The suction fan of an indoor robot blows its air back over its own motor. This part encloses the motor, quietens it and lets the air out to the rear. Datum: the rear face of the fan's plate, on the motor's axis; lengths run rearward.

- The motor is 36 mm across and 48 long. Its lead leaves from the centre of its rear end. The can may reach 80 °C.
- Air arrives through the plate between radius 22 and 35. The fan's inlet is 30 mm across.
- Three 2.9 mm screws hold the part to the plate at radius 42.4, at 90, 200 and 340 degrees.
- A rubber pad, 50 mm back and 37.3 mm below the axis, carries the rear of the 0.5 kg fan unit.
- Free room: 75 mm rearward, 43 below the axis, 48 above, 60 to each side. A rib across the floor, 43 mm back, rises to 39 below the axis; a rib along each side, 52 mm out, to 29 below; and a floor sensor, from 69 mm back, to 31 below.
- 10,000 a year.

Noise falls if the air has to pass the whole motor before it gets out, so I make a deep cup with its openings only in the far end. It is 58 mm long, which leaves 7 mm between the motor and the end wall for the air to spread and the lead to pass. Inside it is 71 mm across at the mouth, so there is a ring about 17 mm wide round the motor.

Ten radial slots, 20 x 5 mm, open 946 mm² in all. The inlet has 707, so the box doesn't throttle the fan. The lead leaves by a 9 mm hole in the middle.

PA6-GF30 stands the heat, and its 3 mm walls damp better than thin ones. The side narrows by 1 degree toward the rear, which lets the mould draw and still leaves 0.3 mm of squeeze on the rubber pad. A flange with three ears takes the screws. All openings lie along the pull, so there are no side cores.

The model, in CadQuery:

```python
"""Motor box."""

import math
import cadquery as cq


def toward(start, length, angle):
    return start[0] + length * math.cos(math.radians(angle)), start[1] + length * math.sin(math.radians(angle))


def slope(angle):
    return math.tan(math.radians(angle))


THIN = 2.5
DRAFT = 1.0
CLEAR = 3.3
FAN_R = 40
FAN_PLATE_T = 3
MOTOR_BOX_L = 58
FAN_SCREW_R = 42.4
FAN_SCREW_ANGLES = (90, 200, 340)


def make_motor_box():
    """Muffles the fan's motor and lets the air out to the rear. z = 0 lies on the rear face of the fan's plate; -z points rearward and +y up."""
    radius, ears = FAN_R - 1.5, [toward((0, 0), FAN_SCREW_R, a) for a in FAN_SCREW_ANGLES]
    inner, floor = radius - FAN_PLATE_T, FAN_PLATE_T - MOTOR_BOX_L
    box = (
        cq.Workplane("XZ")
        .polyline([
            (inner, 0),
            (FAN_R + 1, 0),
            (FAN_R + 1, -THIN),
            (radius - THIN * slope(DRAFT), -THIN),
            (radius - MOTOR_BOX_L * slope(DRAFT), -MOTOR_BOX_L),
            (9 / 2, -MOTOR_BOX_L),
            (9 / 2, floor),
            (inner + floor * slope(DRAFT), floor),
        ])
        .close()
        .revolve(360, (0, 0), (0, 1))
    )
    box = box.union(cq.Workplane("XY").pushPoints(ears).circle(9.2 / 2).extrude(-THIN))
    box = box.cut(cq.Workplane("XY").pushPoints(ears).circle(CLEAR / 2).extrude(-THIN))
    slots = (
        cq.Workplane("XY")
        .workplane(offset=-MOTOR_BOX_L)
        .polarArray(22, 0, 360, 10)
        .slot2D(20, 5)
        .extrude(FAN_PLATE_T)
    )
    return box.cut(slots)


result = make_motor_box()
```
